This hollow part joins a robot's upper arm to its elbow drive's hub and leads wires and an air tube round the corner. Datum: the hub's shoulder face and the elbow axis. The hub's 135.9 mm spigot is 15 mm long, with ten radial M5 threads 7 mm from the shoulder, the first 18° off the plane of both axes. The arm's spigot, 125.9 mm, has the same threads; its axis crosses the elbow axis squarely at 86 mm, its shoulder lies at 92 mm. Peak torque: 831 N m. An existing 12 mm cover on a 0.8 mm gasket has its top at 198 mm. Its outline is two half circles of 75.7 mm radius, one about the elbow axis, one 24 mm farther from the arm. Three M4 screws lie 69 mm from these centres, one toward the arm, two at 55° from the opposite direction. IP54, 200 a year.

The branch is wider inside than at its mouth, which keeps its wall thin, and a straight cutter cannot open such a cavity. A sand casting in A356 with a core held at three openings gives it, and 200 a year pay for a pattern but hardly for a die.

The body is 152 mm across with walls of about 5 mm. The branch is 142 mm outside and 132 mm inside, so peak torque bends it with only 831,000 / 71,200 = 12 MPa. Opposite the branch the body bulges by 24 mm to follow the cover. The floor of this bulge is solid and up to 18 mm thick, so it sets last; a chill in the mould under it is needed against shrinkage holes.

The three ends are turned. The bores are 136 and 126 mm, with lead-ins for the spigots. Ten countersunk holes round each take the M5 screws. At the hub each screw carries 831 / 0.068 / 10 = 1.2 kN in shear. A rebate 0.6 mm deep lets a thin band cover the heads. Three bosses inside the rim hold the cover's M4 threads, which are blind so that they do not leak.

The model, in build123d:

```python
"""Elbow shell."""

import math
from dataclasses import dataclass
from build123d import *

TURNING_GAP = 1
GASKET_GAP = 0.8
BAND_SEAT = 0.6
BOARD_T = 1.6
BOARD_LIFT = 8
PLATE_LIFT = 10
BRIDGE_H = 1.1
HEAT_GAP = 2.1


class JointSize:
    """The sizes of one joint module. z runs from the face that its hub seats on toward the cap; the branch points to +x, the bulge to -x."""

    def __init__(self, **sizes):
        self.__dict__.update(sizes)
        self.rim = self.length - self.cap_t - GASKET_GAP
        self.mouth = self.flange_d + 1
        self.seat = self.face_z + self.reducer_front
        self.ring_top = self.seat + self.ring_t
        self.rear = self.seat + self.reducer_back
        self.input_end = self.rear + 4
        self.stack_0 = self.input_end + self.shaft_flange + self.rotor_m + 1.5 + self.winding * (self.input_d > self.air_gap)  # the windings reach over the shaft's flange where it is small enough
        self.stack_1 = self.stack_0 + self.stack
        self.floor_0 = self.stack_1 + self.winding + 2.5
        self.floor_1 = self.floor_0 + self.floor_t
        self.brake_top = self.floor_1 + self.brake_t
        self.board_z = self.brake_top + BOARD_LIFT
        self.plate_z = self.board_z + BOARD_T + PLATE_LIFT
        self.hub_z = self.output_z - self.hub_floor
        self.land = self.mouth - 2 * self.seal_h
        self.sleeve_0 = self.hub_z + 1.5
        self.sleeve_1 = self.plate_z + 3
        self.ceiling = self.length - self.cap_skin
        self.heat_z = self.board_z + BOARD_T + BRIDGE_H + HEAT_GAP


MEDIUM = JointSize(
    name="Medium", r=76, length=198, branch_z=86, branch_r=71, branch_l=92, bulge=24, bulge_z=25,
    cap_t=12, cap_round=8, cap_skin=6, rib_pitch=10, groove_w=4, groove_depth=3.5, cap_m=4, cap_screw=12, cap_edge=7,
    wall=5, socket=126, spigot_l=15, hub_d=136, hub_wall=9, hub_floor=9, radial_n=10, radial_m=5, radial_screw=16,
    ratio=160, face_z=8, output_z=-3, seal_h=4, reducer_front=22, reducer_back=35, flange_d=141, flange_t=10, flange_pcd=129, flange_n=12, flange_m=5, flange_screw=20, body_d=115, ring_t=14,
    output_d=97, output_pcd=78, output_n=12, output_m=6, output_screw=16, input_d=62, input_pilot=40,
    rotor_pcd=53.5, rotor_m=4, rotor_screw=12, shaft_flange=5, rotor_bore=44, shaft_d=40, shaft_bore=32, shaft_flat=2, bearing_d=52,
    stator=85, air_gap=63, stack=32, winding=5, case_wall=3, case_flange=5, case_pcd=102, case_n=6, case_m=4, case_screw=12, floor_t=12,
    brake_d=86, brake_t=14, brake_pcd=74, brake_m=4, brake_screw=20, post_pcd=72, board_r=63, board_ends=(-62, 54), encoder_d=48, encoder_pcd=41, sleeve=(30, 2),
    ring_bore=38, heat_post=(-10, -34, 42, 12), cable_r=67, leads=3, lead_d=3.6)
CAP_SCREW_ANGLE = 55
PITCH = {2.5: 0.45, 3: 0.5, 4: 0.7, 5: 0.8, 6: 1, 8: 1.25, 10: 1.5, 12: 1.75, 16: 2}
CLEARANCE = {2.5: 2.9, 3: 3.4, 4: 4.5, 5: 5.5, 6: 6.6, 8: 9, 10: 11, 12: 13.5}
SINK = 0.3  # countersunk heads lie this far under the face
UP = (Align.CENTER, Align.CENTER, Align.MIN)
DOWN = (Align.CENTER, Align.CENTER, Align.MAX)


def frame(origin, z, x=None):
    return Location(Plane(origin, x_dir=x, z_dir=z) if x else Plane(origin, z_dir=z))


def on_face(points, z, out=1):
    """Spots on a level face; a spot's z points out of the work."""
    return [frame((x, y, z), (0, 0, out), (1, 0, 0)) for x, y in points]


def circle_of(pcd, count, start=0):
    turns = [math.radians(start + 360 * k / count) for k in range(count)]
    return [(pcd / 2 * math.cos(a), pcd / 2 * math.sin(a)) for a in turns]


def round_about(d, count, z):
    """Radial spots on a cylinder about z."""
    return [frame((x, y, z), (x, y, 0), (0, 0, 1)) for x, y in circle_of(d, count, 180 / count)]


@dataclass
class Holes:
    """Equal holes. A tapped one has its thread's diameter; where it is blind, the drill goes on below the thread."""

    spots: list
    d: float
    depth: float
    tapped: bool = False
    blind: bool = False
    reamed: bool = False
    sink: float = 0  # mouth of a 90 degree countersink
    counter: tuple = ()  # diameter and depth of a counterbore
    fine: float = 0  # the pitch of a fine thread

    @property
    def pitch(self):
        return self.fine or PITCH[self.d]

    @property
    def drill_depth(self):
        return self.depth + (2 * self.pitch if self.tapped and self.blind else 0)


def drill(*patterns):
    for holes in patterns:
        r, over = holes.d / 2, 0 if holes.blind else 0.5
        if holes.counter:
            side = [(holes.counter[0] / 2, 0.5), (holes.counter[0] / 2, -holes.counter[1]), (r, -holes.counter[1])]
        elif holes.sink:
            side = [(holes.sink / 2 + 0.5, 0.5), (r, r - holes.sink / 2)]
        else:
            side = [(r, 0.5)]
        side.append((r, -holes.depth - over))
        if holes.tapped and holes.blind:
            core = r - holes.pitch / 2
            side += [(core, -holes.depth), (core, -holes.drill_depth)]
        tip = 0.6 * r if holes.reamed and holes.blind else 0
        cutter = Solid.revolve(half_section([(0, 0.5), *side, (0, side[-1][1] - tip)]), 360, Axis.Z)
        add([cutter.moved(spot) for spot in holes.spots], mode=Mode.SUBTRACT)


def countersunk(spots, m, depth):
    return Holes(spots, CLEARANCE[m], depth, sink=round(2.24 * m + 2 * SINK, 1))  # ISO 10642


def chamfered(points):
    """An outline in which each corner with a third number is chamfered by that much."""
    out = []
    for k, p in enumerate(points):
        if len(p) == 2:
            out.append(p)
            continue
        for q in (points[k - 1], points[(k + 1) % len(points)]):
            share = p[2] / math.dist(p[:2], q[:2])
            out.append((p[0] + (q[0] - p[0]) * share, p[1] + (q[1] - p[1]) * share))
    return out


def half_section(points):
    """The face to revolve about z, from (radius, height) corners."""
    return Face(Wire.make_polygon([(r, 0, z) for r, z in chamfered(points)]))


def ring_section(inner_d, outer_d, z0, z1):
    return half_section([(inner_d / 2, z0), (outer_d / 2, z0), (outer_d / 2, z1), (inner_d / 2, z1)])


def branch_frame(s):
    """The end face of a housing's branch."""
    return frame((s.branch_l, 0, s.branch_z), (1, 0, 0), (0, 0, 1))


def socket_spots(s, d):
    """The radial screws of a socket or spigot whose shoulder lies at z = 0."""
    return round_about(d, s.radial_n, 0.5 - s.spigot_l / 2)


def socket_holes(s, socket, r, bore):
    """Through the wall of a socket whose outside has that radius."""
    return countersunk([socket * p for p in socket_spots(s, 2 * (r - BAND_SEAT))], s.radial_m, r - BAND_SEAT - bore / 2)


def seat_length(s):
    """A band's seat runs just past the countersunk heads."""
    return round(s.spigot_l / 2 + 1.12 * s.radial_m - 0.2, 1)


def band_seat(s, r, end=0):
    """The corners of the rebate at a socket's end."""
    start = end - seat_length(s)
    return [(r, start), (r - BAND_SEAT, start), (r - BAND_SEAT, end)]


def cap_spots(s):
    r, a = s.r - s.cap_edge, math.radians(CAP_SCREW_ANGLE)
    return [(r, 0)] + [(-s.bulge - r * math.cos(a), side * r * math.sin(a)) for side in (1, -1)]


def cap_boss_r(s):
    return s.cap_m + 1.5


def oval(s, r, z):
    """The section of a housing with its bulge."""
    with BuildSketch(Plane.XY.offset(z)) as section:
        with Locations((-s.bulge / 2, 0)):
            SlotCenterToCenter(s.bulge, 2 * r)
    return section.sketch


def rim_opening(s, z):
    """The opening under the cap, which three bosses narrow."""
    with BuildSketch(Plane.XY.offset(z)) as section:
        with Locations((-s.bulge / 2, 0)):
            SlotCenterToCenter(s.bulge, 2 * (s.r - s.wall - 0.6))
        with Locations(cap_spots(s)):
            Circle(cap_boss_r(s), mode=Mode.SUBTRACT)
    return section.sketch


def housing_skin(s, mouth, top, end):
    """The tee with its bulge, between the heights mouth and top, the branch running out to end."""
    r = s.r - 0.6
    with BuildSketch(Plane.XZ) as side:
        Polygon((0, s.bulge_z - 0.1 * r), (r, s.bulge_z), (r, top), (0, top), align=None)
        fillet(side.vertices().group_by(Axis.X)[-1].sort_by(Axis.Y)[0], 0.4 * s.bulge)
    half = Pos(-s.bulge, 0, 0) * Rot(0, 0, 90) * side.sketch
    with BuildPart() as bulge:
        revolve(half, Axis((-s.bulge, 0, 0), (0, 0, 1)), 180)
        extrude([half.face(), half.face().mirror(Plane.XZ)], s.bulge, dir=(1, 0, 0))
    with BuildPart() as skin:
        revolve(ring_section(0, 2 * s.r, mouth, top), Axis.Z)
        add(bulge.part)
        with Locations(frame((0, 0, s.branch_z), (1, 0, 0), (0, 0, -1))):
            Cylinder(s.branch_r, end, align=UP)
    return skin.part


def housing_room(s, driven, top, stock=0):
    """The cored inside. stock: what the seats keep for machining; the room then runs on to top and as far past the other two faces."""
    past, neck = top - s.rim, s.branch_l - s.spigot_l
    with BuildPart() as branch:
        with Locations(frame((0, 0, s.branch_z), (1, 0, 0), (0, 0, -1))):
            Cylinder(s.branch_r - s.wall, neck, align=UP)
            Cylinder(s.socket / 2 - stock, s.branch_l + past, align=UP)
        if driven:
            Cylinder(s.r - 0.3, s.ring_top + 0.5, align=UP, mode=Mode.SUBTRACT)
    with BuildPart() as room:
        if driven:
            bore, ring, seat, floor = s.mouth / 2 - stock, s.body_d / 2 - stock, s.seat - stock, s.ring_top
            revolve(half_section([(0, -past), (bore, -past), (bore, seat), (ring, seat), (ring, floor), (s.r - s.wall, floor), (s.r - s.wall, s.rim - 16), (0, s.rim - 16)]), Axis.Z)
        else:
            bore, floor = s.hub_d / 2 - stock, s.bulge_z + 0.6 * s.bulge
            revolve(half_section([(0, -past), (bore, -past), (bore, s.spigot_l + 2 - 1.4 * stock), (s.r - s.wall, s.spigot_l + 6), (s.r - s.wall, s.rim - 16), (0, s.rim - 16)]), Axis.Z)
        floor = max(floor, s.bulge_z + 0.5 * s.bulge) + 1
        extrude(oval(s, s.r - s.wall - 0.6, floor), s.rim - 14 - floor)
        extrude(rim_opening(s, s.rim - 14), top - s.rim + 14)
        add(branch.part)
    return room.part


def housing_holes(s, driven):
    """The holes from the mouth, those in the rim, and the radial ones."""
    radial = [socket_holes(s, branch_frame(s), s.branch_r, s.socket)] + [socket_holes(s, Rot(180, 0, 0), s.r, s.hub_d)] * (not driven)
    mouth = [Holes(on_face(circle_of(s.flange_pcd, s.flange_n, 180 / s.flange_n), s.seat, -1), s.flange_m, s.ring_t + 1, tapped=True)] if driven else []
    return mouth, [Holes(on_face(cap_spots(s), s.rim), s.cap_m, 2 * s.cap_m + 1, tapped=True, blind=True)], radial


s = MEDIUM
driven = False

mouth, bore = (TURNING_GAP, s.mouth) if driven else (0, s.hub_d)
with BuildPart() as housing:
    add(housing_skin(s, mouth, s.rim, s.branch_l))
    add(housing_room(s, driven, s.rim + 1), mode=Mode.SUBTRACT)
    for face, d in ((frame((0, 0, mouth), (0, 0, -1)), bore), (branch_frame(s), s.socket)):  # lead-ins
        with Locations(face):
            Cone(d / 2 - 0.2, d / 2 + 0.8, 1, align=DOWN, mode=Mode.SUBTRACT)
    for socket, r in [(branch_frame(s), s.branch_r)] + [(Rot(180, 0, 0), s.r)] * (not driven):
        (_, start), (seat, _), _ = band_seat(s, r)
        add(Solid.revolve(ring_section(2 * seat, 2 * r + 1, start, 1), 360, Axis.Z).moved(socket), mode=Mode.SUBTRACT)
    drill(*sum(housing_holes(s, driven), []))

result = housing.part
```
